Please design the driven wheel of a band saw. Axial places are from the middle of the blade, positive toward the operator.

The blade runs on a bonded rubber tyre, 2.5 mm thick and 26 mm wide, at a rolling diameter of 355 mm. Blades are up to 25 mm wide. The shaft is 30 mm, with an 8 mm key that stands 3 mm out of it; 28 mm of the key's straight length lies in the hub. The hub is clamped between a pulley's hub at −14 and a nut's washer at +26. The pulley's rim comes forward to −35, and the column leaves a radius of 182 mm.

Blade pull is 3.2 kN across the shaft, torque 21 N m and speed 675 rpm. The wheel is braked at every stop, so spare mass is unwelcome. It runs in sawdust. Output is 3,000 saws a year.

The tyre needs a true seat of 350 mm, and the hub a bore square to it. An iron casting, turned on its rim, its bore and the ends of its hub, gives both, and it can be cast to a thin web.

The rim is 28 mm wide, 1 mm more than the tyre on each side, and 10 mm thick. The web is about 8 mm thick. Ten holes of 58 mm and ten of 25 mm take out some 1.8 kg that would otherwise have to be started and braked.

The hub is 54 mm across and fills the 40 mm between pulley and washer. Its keyway is broached 3.3 mm deep. The torque presses on the key with 21,000 / 15 = 1,400 N, or 17 MPa over 3 x 28 mm.

The mould parts in the web, with 2 degrees of draft. The finished wheel is balanced.

The model, in FreeCAD:

```python
"""Lower wheel."""

import FreeCAD as App
import Part
from FreeCAD import Vector
from math import cos, radians, sin, tan

UP = Vector(0, 0, 1)
DOWN = Vector(0, 0, -1)


def polar(r, angle):
    return Vector(r * cos(radians(angle)), r * sin(radians(angle)), 0)


DRAFT, STOCK = 2, 2  # degrees from the parting, and machining allowance
WHEEL_R, TYRE_T, RIM_W, RIM_T = 177.5, 2.5, 28, 10
RIM_R, RIM_STOCK, HUB_R, DISH_R = WHEEL_R - TYRE_T, 4, 27, 89
HUB_REAR, HUB_FRONT = -14, 26  # from the middle of the blade
WHEEL_HOLES = ((130, 58, 0), (59, 25, 18))  # circle radius, diameter, first angle; ten on each circle
SPINDLE_D = 30
KEY_W = 8
KEYWAY = 3.3


def figure(points):
    """A face from a polygon of (r, z); a third number rounds that corner."""
    corners = [Vector(p[0], 0, p[1]) for p in points]
    joints = []
    for i, p in enumerate(points):
        corner = corners[i]
        if len(p) > 2:
            back = (corners[i - 1] - corner).normalize()
            ahead = (corners[(i + 1) % len(corners)] - corner).normalize()
            half = back.getAngle(ahead) / 2
            reach = p[2] / tan(half)
            middle = corner + (back + ahead).normalize() * (p[2] / sin(half) - p[2])
            joints.append((corner + back * reach, middle, corner + ahead * reach))
        else:
            joints.append((corner, None, corner))
    edges = []
    for i, (start, middle, end) in enumerate(joints):
        edges.append(Part.LineSegment(joints[i - 1][2], start).toShape())
        if middle is not None:
            edges.append(Part.Arc(start, middle, end).toShape())
    return Part.Face(Part.Wire(edges))


def turned(profile):
    """Revolves a profile of (r, z) about z."""
    return figure(profile).revolve(Vector(0, 0, 0), UP, 360)


def lean(height, draft=DRAFT):
    return abs(height) * tan(radians(draft))


def cast_holes(r, d, first, count, half):
    """A ring of holes in a web; they widen from the parting on z = 0."""
    return [Part.makeCone(d / 2, d / 2 + lean(half), half, polar(r, first + k * 360 / count), way)
            for way in (UP, DOWN) for k in range(count)]


def wheel_casting(bore):
    """Dished inside the ring of large holes, and parted in the web, with stock on the rim, the ends of the hub and the bore."""
    rim, inner, half, core = RIM_R + RIM_STOCK, RIM_R - RIM_T, RIM_W / 2 + STOCK, bore / 2 - 3
    rear, front = HUB_REAR - STOCK, HUB_FRONT + STOCK
    casting = turned([
        (core, 0), (core + lean(rear), rear), (HUB_R + 0.3, rear), (HUB_R + 0.7, -7, 4),
        (DISH_R - 2, -5.5, 5), (DISH_R + 4, -1.5, 5), (inner - 0.6, -1.5, 4), (inner, -half),
        (rim - lean(half), -half), (rim, 0), (rim - lean(half), half), (inner, half),
        (inner - 0.4, 6.5, 4), (DISH_R + 1, 6.5, 2), (DISH_R - 2, 2.5, 3), (HUB_R + 0.9, 2.5, 4),
        (HUB_R, front), (core + lean(front), front)])
    for r, d, first in WHEEL_HOLES:
        casting = casting.cut(cast_holes(r, d, first, 10, 9))
    return casting


def wheel_outline():
    """What the lathe leaves of a wheel, as (r, z)."""
    half, step = RIM_W / 2, 2 * HUB_R
    return [(0, HUB_REAR), (step, HUB_REAR), (RIM_R - 0.5, -half), (RIM_R, 0.5 - half), (RIM_R, half - 0.5),
            (RIM_R - 0.5, half), (step, half), (step, HUB_FRONT), (0, HUB_FRONT)]


def hub_bore(d, z0, z1):
    """A bore with its two lead-ins, as (r, z)."""
    return [(d / 2 + 0.5, z0), (d / 2, z0 + 0.5), (d / 2, z1 - 0.5), (d / 2 + 0.5, z1)]


def bored(profile):
    return turned([(0, profile[0][1]), *profile, (0, profile[-1][1])])


def keyway(d, z0, z1):
    return Part.makeBox(d / 2 + KEYWAY, KEY_W, z1 - z0, Vector(0, -KEY_W / 2, z0))


# keyed hub 30
wheel = wheel_casting(SPINDLE_D)
wheel = wheel.common(turned(wheel_outline()))
wheel = wheel.cut(bored(hub_bore(SPINDLE_D, HUB_REAR, HUB_FRONT)))
wheel = wheel.cut(keyway(SPINDLE_D, HUB_REAR, HUB_FRONT))

result = wheel.removeSplitter()
Part.show(result)
```
